A lithium pack on a rescue robot needs a watertight body, closed by a cap at each end. Two bodies a year.

- The caps' flanges stand 250 mm apart, and the body fills that length.
- It lies in two clamps with 110 mm bores.
- Each cap has a spigot 102.9 mm in diameter and 28 mm long, thickened to 104.3 mm over its first 7 mm.
- Each spigot carries two O-rings of 3 mm cord, 11 to 15 and 19 to 23 mm from the flange, in grooves with a root of 98.3 mm. Unsqueezed they measure 104.3 mm.
- Three M3 threads in each spigot, 5 mm from the flange, lock the cap: one on top, the others 120 degrees to either side.
- The pack's end holders, 101 mm in diameter, slide through.
- Pressure: 0.3 bar from outside, and up to 0.7 bar from inside if a cell vents.
- Fresh water; the pack's heat must get out.

The clamps fix the outside at 110 mm, and the holders need a bore over 101. Aluminium 6061 tube with a 4 mm wall gives 102 mm. It passes heat well, and hard anodising protects it and the sealing faces.

Each end is bored to 103 mm for 30 mm, a little deeper than the spigot. That leaves the O-rings (103 - 98.3)/2 = 2.35 mm, a squeeze of 22%.

The lock screws' holes would cut the O-rings as they pass. So the last 8 mm are opened to 104.4 mm, just over the free rings, and a 2 mm ramp then squeezes them gently. The six 3.4 mm holes lie in this wide mouth.

Pressure hardly loads the wall. At 0.7 bar the cap is pushed with 0.07 x 8,330 = 583 N, or 194 N a screw. On the 2.8 mm wall at the mouth that is 194/(3 x 2.8) = 23 MPa.

CAD program (CadQuery, mm):

```python
"""Battery tube. Its axis is z, the origin lies midway between the caps' flanges, and -y is the top."""

import math
import cadquery as cq

CLEAR = {3: 3.4, 4: 4.5, 5: 5.5, 6: 6.6, 10: 10.2, 12: 12.5, 20: 20.5}
POD_D = 110
POD_L = 250
HOUSING_WALL, SEAT_WALL, SEAT_L = 4, 3.5, 30
MOUTH_STEP, MOUTH_L, MOUTH_RAMP = 0.7, 8, 2  # the mouth is wider than the O-rings, so that the lock screws' holes can't cut them
LOCK_Z = 5
LOCK_ANGLES = (30, 150, 270)


def polar(r, angle):
    return r * math.cos(math.radians(angle)), r * math.sin(math.radians(angle))


d = POD_D
length = POD_L

bore, seat = d / 2 - HOUSING_WALL, d / 2 - SEAT_WALL
end = [
    (bore, length / 2 - SEAT_L),
    (seat, length / 2 - SEAT_L),
    (seat, length / 2 - MOUTH_L - MOUTH_RAMP),
    (seat + MOUTH_STEP, length / 2 - MOUTH_L),
    (seat + MOUTH_STEP, length / 2),
    (d / 2, length / 2),
]
tube = (
    cq.Workplane("XZ")
    .polyline(end + [(r, -z) for r, z in end[::-1]])
    .close()
    .revolve(360, (0, 0, 0), (0, 1, 0))
)

for a in LOCK_ANGLES:
    holes = (
        cq.Workplane(cq.Plane(origin=(0, 0, 0), xDir=(0, 0, 1), normal=(*polar(1, a), 0)))
        .pushPoints([(s * (length / 2 - LOCK_Z), 0) for s in (-1, 1)])
        .circle(CLEAR[3] / 2)
        .extrude(d)
    )
    tube = tube.cut(holes)

result = tube
```
